This part carries cooling water through the wall of a vacuum chamber, 2 l/min at up to 10 bar, and may lose 0.1 bar. Treated water inside, vacuum or air outside, baked empty at 450 °C.

Measure from the flange's sealing face. The flange reaches 12.7 mm outward from it, with a 6.45 mm hole. The tube is fixed to it for good, vacuum-tight, 1.2 mm below that face.

Both ends must suit 1/4 in twin-ferrule fittings: 6.35 ±0.08 mm outside, ferrule bore 6.45 mm. The inner end lies 85 to 115 mm into the chamber, also after one renewal of its fitting. The outer end may stand 75 mm beyond the flange's outer face and must allow two renewals. Each renewal costs 12 mm of tube, and a working fitting needs 22 mm free.

Side pulls are 20 N at the outer end and 15 N at the inner, with a factor of two on yield when cold. Yearly need: 800.

Water must not meet a joint at the wall, so this is one straight length, sawn from annealed, seamless 304 tube.

The side pull sets the least wall. With 0.9 mm the section modulus is 18.5 mm³. The inner end gives 15 x 102.8 / 18.5 = 83 MPa where the flange holds it, the outer 20 x 75 / 18.5 = 81 MPa, against a yield of about 205 MPa. A 0.5 mm wall would fall to a factor of 1.7. The flow sets the most: the 4.55 mm bore loses about 0.06 bar, while a 1.65 mm wall would lose about 0.18 bar by friction alone.

The length is 101.6 + 12.7 + 63.5 = 177.8 mm. One renewal inside leaves 89.6 mm. Three outside leave 27.5 mm, still more than the 22 mm a fitting needs.

The outside stays as drawn, since the ferrules seal on it. Both ends are faced square and chamfered 0.15 mm to lead the ferrules on.

The part in build123d (millimetres):

```python
"""Tube: inner end on z = 0, the flange's sealing face at z = VACUUM_LENGTH, outer end toward +z."""

from build123d import *

FLANGE_T = 12.7
TUBE_D = 6.35
TUBE_WALL = 0.9  # the stock wall nearest to 0.035 in
TUBE_CHAMFER = 0.15
AIR_LENGTH = 63.5
VACUUM_LENGTH = 101.6
TUBE_L = VACUUM_LENGTH + FLANGE_T + AIR_LENGTH
TUBE_BORE = TUBE_D - 2 * TUBE_WALL

with BuildPart() as tube:
    with BuildSketch():
        Circle(TUBE_D / 2)
        Circle(TUBE_BORE / 2, mode=Mode.SUBTRACT)
    extrude(amount=TUBE_L)
    chamfer(tube.edges().filter_by(GeomType.CIRCLE), TUBE_CHAMFER)

result = tube.part
```
